One shaft carries a pump's two wheels and its motor's rotor. Positions run from the face that the wheels are clamped against, toward the motor.

- Wheels: 14 mm bores, hubs from -52 to -33.5 and -20 to -1.5 mm with a sleeve between them, 5 × 5 × 16 mm keys centred at -42.5 and -11 mm. A 1.5 mm washer lies between the second hub and the face, a 2 mm one under the nut. An M10 nut, 11.4 mm high, starts at -54 mm and runs away from the motor; 20 N·m.
- Seal: 18 mm rubber boot, 0 to 19.5 mm, pushed on from the wheel end.
- Slinger: 17.5 mm bore, 35.5 to 38.5 mm.
- Bearings: 20 mm bore, 47.5 to 61.5 and 186.5 to 200.5 mm. The rear one locates the shaft.
- Rotor core: 26 mm bore, 76.5 to 166.5 mm, shrunk on. Two-pole flux crosses the shaft.
- Fan: 15 mm bore with a flat, 205.5 to 219.5 mm.
- A grille at 255 mm; a screwdriver through it must free a stuck shaft.
- 5 N·m, half to each wheel; water up to the seal.
- 10,000 a year.

Wheels, seal, slinger and front bearing all slide on from the nut's end, so the diameters rise from there: 10, 14, 18, 20 and 26 mm. Behind the rotor they fall to 20 and 15 mm. The ends of the 26 mm length are the bearings' shoulders.

The shaft is turned from 420 stainless bar and ground. It resists rust under the seal, and it is magnetic, so it helps to carry the rotor's flux.

The nut pulls 20/(0.2 × 0.010) = 10 kN, or 172 MPa on the thread's 58 mm², and clamps the wheels against the 18 mm step. Torque matters less. At the keyway an 11 mm core remains: 16 × 5,000/(π × 11³) = 19 MPa.

A 2 mm ramp leads the seal's boot up from 16.6 to 18 mm without cutting it. The rotor seat is 0.06 mm over its bore for the shrink fit.

Circlip grooves hold the rear bearing and the fan, and a 1 mm deep flat drives the fan. The tail has a 1.6 mm screwdriver slot.

The part in CadQuery (millimetres):

```python
"""Shaft."""

import cadquery as cq

RECESS_L = 7
COVER_L = 21
BODY_FRONT = 30
BODY_SHOULDER = 19
WALL_FRONT, WALL_REAR = -18, -8.5  # partition in the body
BRACKET_L = 42
FRAME_SPIGOT_L = 4
DRAIN_Z = 18
BEARING_Z = 35
BEARING_BORE = 20
BEARING_L = 14
LEAD_IN = 0.5  # chamfer on the shaft's ends and steps
HUB_L = 18.5
SIDE_GAP = 2
BACKING_T = 1.5
KEY_W = 5
KEY_L = 16
KEY_FLOOR = 4
NUT_D, HUB_BORE, SEAL_D, CORE_BORE, TAIL_D, TAIL_FLAT = 10, 14, 18, 26, 15, 6.5  # along the shaft
SEAL_LEAD, SEAL_LEAD_L, TAIL_SLOT_W, TAIL_SLOT_L = 0.7, 2, 1.6, 2.5
FRAME_L = 133
SHIELD_FLOOR = 17
SHIELD_TOP = 20
FAN_HUB_L = 14
SLINGER = (17.5, 30, 3)
BODY_X = COVER_L - RECESS_L + BODY_FRONT
BRACKET_X = BODY_X + BODY_SHOULDER + RECESS_L
FIRST_X, SECOND_X = BODY_X + WALL_FRONT - SIDE_GAP, BODY_X + WALL_REAR + SIDE_GAP
SHAFT_X, SLINGER_X = SECOND_X + HUB_L + BACKING_T, BRACKET_X + DRAIN_Z + 5
FRAME_X = BRACKET_X + BRACKET_L - FRAME_SPIGOT_L
SHIELD_X = FRAME_X + FRAME_L
BEARINGS_X = (BRACKET_X + BEARING_Z, SHIELD_X + SHIELD_FLOOR - BEARING_L)
FAN_X = SHIELD_X + SHIELD_TOP + 2
SHAFT_TIP = FIRST_X - HUB_L - 16 - SHAFT_X
SHAFT_STEPS = [(d, x - SHAFT_X) for d, x in (
    (NUT_D, FIRST_X - HUB_L + 1), (HUB_BORE - 0.03, SHAFT_X), (SEAL_D, SLINGER_X + SLINGER[2]), (BEARING_BORE + 0.01, BEARINGS_X[0] + BEARING_L),
    (CORE_BORE + 0.06, BEARINGS_X[1]), (BEARING_BORE + 0.01, FAN_X), (TAIL_D, FAN_X + FAN_HUB_L + 4))]
SHAFT_GROOVES = [(19, BEARINGS_X[1] + BEARING_L - SHAFT_X, 1.3), (14.3, FAN_X + FAN_HUB_L - SHAFT_X, 1.1)]
KEYS_X = (FIRST_X - 9, SECOND_X + 9)


def turned(*corners):
    return cq.Workplane("XZ").polyline(corners).close().revolve(360, (0, 0, 0), (0, 1, 0))


def ring(bore, outside, length):
    return cq.Workplane("XY").circle(outside / 2).circle(bore / 2).extrude(length)


start = SHAFT_TIP
profile = [(0, start)]
for d, end in SHAFT_STEPS:
    profile += [(d / 2, start), (d / 2, end)]
    start = end
profile.append((0, end))

shaft = turned(*profile)
rims = [face.outerWire().Edges()[0] for face in shaft.faces("|Z").vals()]
shaft = shaft.newObject(rims).chamfer(LEAD_IN)

# ramp for the seal's boot
shaft = shaft.cut(turned((SEAL_D / 2 - SEAL_LEAD, 0), (SEAL_D / 2, 0), (SEAL_D / 2, SEAL_LEAD_L)))

for d, z, width in SHAFT_GROOVES:
    shaft = shaft.cut(ring(d, 30, width).translate((0, 0, z)))

keyways = (
    cq.Workplane("YZ", origin=(KEY_FLOOR, 0, 0))
    .pushPoints([(0, x - SHAFT_X) for x in KEYS_X])
    .slot2D(KEY_L, KEY_W, 90)
    .extrude(KEY_W)
)
shaft = shaft.cut(keyways)

# flat that drives the fan
flat = cq.Workplane("XY", origin=(TAIL_FLAT, 0, FAN_X - SHAFT_X + 3)).box(5, TAIL_D, 40, centered=(False, True, False))
shaft = shaft.cut(flat)

# a screwdriver through the grille frees the rotor
slot = cq.Workplane("XY", origin=(0, 0, end - TAIL_SLOT_L)).box(TAIL_SLOT_W, TAIL_D, TAIL_SLOT_L, centered=(True, True, False))
shaft = shaft.cut(slot)

result = shaft
```
